Two platform modules are delivered apart, and a removable rail closes the gap between them at the top of a wall. Something on each post must hold the rail's end.

The post is a 30 x 30 mm tube. Call its inner face x = 0 and its top z = 0. The rail, also 30 mm wide, starts at x = 0 with its underside at z = 0. It has an M6 threaded insert, 10 mm long, in its underside at x = 15 mm, on the rail's centre line. An M6 x 20 screw comes up from below. A person may put 750 N down on one end. Wet food hall; four a year, two for each of two rails.

The rail's end has nothing under it except this piece, so it is a small shelf on the post's inner face, with its top level with the post's.

It is 30 x 30 mm, as wide as the post and rail, with a 6.6 mm hole in the middle. That puts the hole at 15 mm from the post, under the insert. The thickness of 9.53 mm suits the screw: 20 - 9.53 = 10.5 mm passes through, enough to fill the 10 mm insert.

With 750 N at 15 mm the root sees 11.3 N m. Counting only the 22 mm of straight edge between the 4 mm corner radii, the stress is 34 MPa.

It is laser-cut from 304 plate and welded to the post. The rounded corners leave no points under a rail that people reach around. The cut edges above and below are still square and sharp as drawn: they must be broken by about 0.5 mm before the seat is welded on.

The model, in build123d:

```python
"""Rail seat."""

from build123d import *

THICK_PLATE = 9.53
BAR_30 = (30, 30)
CLEAR = {5: 5.5, 6: 6.6, 8: 9, 10: 11, 12: 13.5}
UNDER = (Align.CENTER, Align.CENTER, Align.MAX)


def blank(length, width, radius=0, x=0, y=0):
    with BuildSketch() as section:
        with Locations((x, y)):
            RectangleRounded(length, width, radius) if radius else Rectangle(length, width)
    return section.sketch


def drill(points, d, depth=None, plane=Plane.XY):
    """Holes at points of a plane: right through, or to a depth under it."""
    with Locations(*[plane.location * Pos(*point) for point in points]):
        Cylinder(d / 2, depth, align=UNDER, mode=Mode.SUBTRACT) if depth else Hole(d / 2)


with BuildPart() as piece:
    extrude(blank(*BAR_30, 4), THICK_PLATE)
    drill([(0, 0)], CLEAR[6])

result = piece.part
```
